Where a welding robot's forearm turns in the elbow, a lip seal keeps grease in. The forearm is soft cast aluminium, so the seal needs a separate running surface, which must also centre the forearm on the roll shaft.

Datum is the end face of the shaft's journal, against which the forearm is screwed; forward is positive. The journal is 80.01 mm in diameter, and its bearing starts at −4 mm. The forearm's spigot is 80.09 mm and runs from 0 to a shoulder at +15.

The seal is 90 × 110 × 8 mm and sits from +5 to +13. Its free lip measures 88.4 mm and touches near +7. The forearm is pushed in from the front through the fitted seal, and comes off the same way for repair. It turns ±150° at up to 340°/s. Need: 1,000 a year.

One ring can do both tasks if it straddles the joint. Its 80.04 mm bore is 0.05 mm tight on the forearm's spigot, so it stays there when the forearm comes off. Pressing stretches the thin ring by about 0.03 mm, also where it reaches past the spigot. On the journal the bore's play so grows from 0.03 to about 0.06 mm. That still centres the forearm within 0.03 mm, yet lets it slide off by hand.

It runs from +15, hard against the shoulder, back to −3.5. That gives it a short hold on the journal and leaves 0.5 mm to the bearing.

The outside is 90 mm for the lip. Its rear end tapers to 88 mm over 3 mm. That end enters the free lip of 88.4 mm and opens it gently as the forearm goes in.

Dust at the lip would soon groove soft metal, so the ring is 100Cr6 hardened to 58 HRC. It is turned from tube, and bore and land are ground after hardening. The land is plunge ground, because a spiral grinding trace would pump grease past the lip.

CAD program (build123d, mm):

```python
"""Seal ring, with forward along +z. The journal's end face, the brief's datum, is at z = 137 (SHAFT_END)."""

import math
from collections import namedtuple
from build123d import *

Facing = namedtuple("Facing", "name side low high floor top")
Pocket = namedtuple("Pocket", "name side corners floor top")
Seat = namedtuple("Seat", "name side centres d floor top lead", defaults=[0])  # with a lead-in chamfer it is a fitted bore
Slot = namedtuple("Slot", "name side corners floor top lead")  # its flanks are a fit
Spigot = namedtuple("Spigot", "name side centres d floor top clear lead", defaults=[0])
Groove = namedtuple("Groove", "name side centres d bore floor top")
Reamed = namedtuple("Reamed", "name side centres d top depth")
Tapped = namedtuple("Tapped", "name side centres d top depth through beyond", defaults=[False, 0])  # beyond: a core hole that goes on as a passage
PITCH = {3: 0.5, 4: 0.7, 5: 0.8, 6: 1, 8: 1.25, 10: 1.5, 12: 1.75, 16: 2}
GLAND_PITCH = 1.5
TAP_RUN_OUT = 4  # pitches of core hole under a blind thread
REAM_RUN_OUT = 0.6
DRILL_POINT = 140
PLAY = 0.04  # on the ring's bore, over the bearing's 80 mm
O = (0, 0)


def oblong(u0, u1, v0, v1, r=0):
    return [(u0, v0, r), (u1, v0, r), (u1, v1, r), (u0, v1, r)]


ELBOW_REAR = 6
ELBOW_NOSE = 140
ROLL_BEARING = (80, 100, 10)
R_LEAD_WAY = (-68, 100)
GLAND_HOLE = Tapped("gland", "-X", [R_LEAD_WAY], 16, ELBOW_REAR, 11, beyond=35)
SHAFT_END = ELBOW_NOSE - 3
RING_BORE, RING_END = ROLL_BEARING[0] + PLAY, 152  # the seal ring is pressed on the forearm, and pilots it on the journal
SEAL_RING_OUTSIDE = [(88, SHAFT_END - 3.5), (90, SHAFT_END - 0.5), (90, RING_END)]
SEAL_RING_INSIDE = [(RING_BORE + 1, SHAFT_END - 3.5), (RING_BORE, SHAFT_END - 3), (RING_BORE, RING_END - 0.5), (RING_BORE + 1, RING_END)]


def way(side):
    return Vector(*(float(side[0] + "1") * (axis == side[1]) for axis in "XYZ"))


def point(side, centre, level):
    place = list(centre[:2])
    place.insert("XYZ".index(side[-1]), level)
    return Vector(*place)


def on(side, centre, level, spin=0):
    """The place of something that stands on that face."""
    return Plane(point(side, centre, level), (0, 1, 0) if side[1] == "X" else (1, 0, 0), way(side)).location * Rot(0, 0, spin)


def bends(corners):
    """For each corner (u, v, radius): where its arc starts, its middle, where it ends, and its radius, negative in a right turn."""
    points, arcs = [complex(*c[:2]) for c in corners], []
    for k, p in enumerate(points):
        a, b = p - points[k - 1], points[(k + 1) % len(points)] - p
        a, b, r = a / abs(a), b / abs(b), sum(corners[k][2:])
        angle = math.atan2((b / a).imag, (b / a).real)
        reach = r * abs(math.tan(angle / 2))
        middle = p + (b - a) / abs(b - a) * r * (1 / math.cos(angle / 2) - 1) if r else p
        arcs.append((*((q.real, q.imag) for q in (p - a * reach, middle, p + b * reach)), math.copysign(r, angle)))
    return arcs


def inset(corners, by):
    points, moved = [complex(*c[:2]) for c in corners], []
    hand = math.copysign(1, sum((points[k - 1].conjugate() * p).imag for k, p in enumerate(points)))
    for k, p in enumerate(points):
        a, b = p - points[k - 1], points[(k + 1) % len(points)] - p
        a, b, r = a / abs(a), b / abs(b), sum(corners[k][2:])
        q = p + 1j * hand * by * (a + b) / (1 + (b / a).real)
        moved.append((q.real, q.imag, r and max(r - by * hand * math.copysign(1, (b / a).imag), 0)))
    return moved


def contour(corners, place):
    arcs, edges = bends(corners), []
    for (start, middle, end, r), following in zip(arcs, arcs[1:] + arcs[:1]):
        if r:
            edges.append(Edge.make_three_point_arc(place(start), place(middle), place(end)))
        if math.dist(end, following[0]) > 1e-6:
            edges.append(Edge.make_line(place(end), place(following[0])))
    return Wire(edges)


def pad(axis, corners, start, end, draft=0, edge=0, foot=0, mode=Mode.ADD):
    """Extrudes an outline from one level to another; edge rounds the far rim, foot the near one."""
    run = point(axis, O, end - start)
    faces = (Face(contour(corners[::hand], lambda p: point(axis, p, start))) for hand in (1, -1))
    face = next(face for face in faces if face.normal_at().dot(run) > 0)
    place = Plane(point(axis, O, start), z_dir=run).location
    solid = place * Solid.extrude_taper(place.inverse() * face, (0, 0, run.length), draft) if draft else Solid.extrude(face, run)
    for radius, k in ((edge, -1), (foot, 0)):
        if radius:
            solid = solid.fillet(radius, solid.faces().sort_by(Axis((0, 0, 0), run))[k].edges())
    add(solid, mode=mode)


def turn(axis, centre, outside, inside=None, mode=Mode.ADD):
    """Revolves a profile of (diameter, level, corner radius) about an axis through that centre."""
    inside = inside or [(0, outside[0][1]), (0, outside[-1][1])]
    wire = contour([(d / 2, *rest) for d, *rest in outside + inside[::-1]], lambda p: point(axis, (centre[0], centre[1] - p[0]), p[1]))
    revolve(Face(wire), Axis(point(axis, centre, 0), way("+" + axis)), mode=mode)


def pitch_of(cut):
    return GLAND_PITCH if cut is GLAND_HOLE else PITCH[cut.d]


def core_hole(cut):
    """Diameter and depth of the hole that is drilled for a thread."""
    return round(cut.d - pitch_of(cut), 1), cut.depth + (cut.beyond or TAP_RUN_OUT * pitch_of(cut))


def cutter(cut):
    """What a round machined feature takes away: (diameter, depth) from its mouth on."""
    d = cut.d
    if isinstance(cut, Seat):
        deep = abs(cut.top - cut.floor)
        return [(0, 0), *([(d + 2 * cut.lead, 0)] if cut.lead else []), (d, cut.lead), (d, deep), (0, deep)]
    if isinstance(cut, Spigot):
        deep = abs(cut.top - cut.floor)
        return [(cut.clear, 0), (d - 2 * cut.lead, 0), (d, cut.lead), (d, deep), (cut.clear, deep)]
    if isinstance(cut, Groove):
        deep = abs(cut.top - cut.floor)
        return [(cut.bore, 0), (d, 0), (d, deep), (cut.bore, deep)]
    if isinstance(cut, Tapped) and not cut.through:
        core, deep = core_hole(cut)
        return [(0, 0), (d, 0), (d, cut.depth), (core, cut.depth), (core, deep), (0, deep + core / 2 / math.tan(math.radians(DRILL_POINT / 2)))]
    if isinstance(cut, Reamed):
        return [(0, 0), (d, 0), (d, cut.depth), (d - 0.2, cut.depth), (d - 0.2, cut.depth + REAM_RUN_OUT), (0, cut.depth + REAM_RUN_OUT)]
    return [(0, 0), (d, 0), (d, cut.depth), (0, cut.depth)]


def machine(cuts):
    """Cuts the faces, seats, spigots and holes of that list."""
    for cut in cuts:
        if isinstance(cut, Facing):
            pad(cut.side[1], oblong(cut.low[0], cut.high[0], cut.low[1], cut.high[1]), cut.floor, 2 * cut.top - cut.floor, mode=Mode.SUBTRACT)
        elif isinstance(cut, Pocket):
            pad(cut.side[1], cut.corners, cut.floor, cut.top, mode=Mode.SUBTRACT)
        elif isinstance(cut, Slot):
            pad(cut.side[1], cut.corners, cut.floor, cut.top, mode=Mode.SUBTRACT)
            pad(cut.side[1], inset(cut.corners, -cut.lead), cut.top, cut.top + math.copysign(2 * cut.lead, cut.floor - cut.top), 45, mode=Mode.SUBTRACT)
        else:
            tool = Solid.revolve(Face(Wire.make_polygon([(d / 2, 0, -deep) for d, deep in cutter(cut)])), 360, Axis.Z)
            add([on(cut.side, at, cut.top, 17) * tool for at in cut.centres], mode=Mode.SUBTRACT)


outside = SEAL_RING_OUTSIDE
inside = SEAL_RING_INSIDE
cuts = ()

with BuildPart() as piece:
    turn("Z", O, outside, inside)
    machine(cuts)

result = piece.part
```
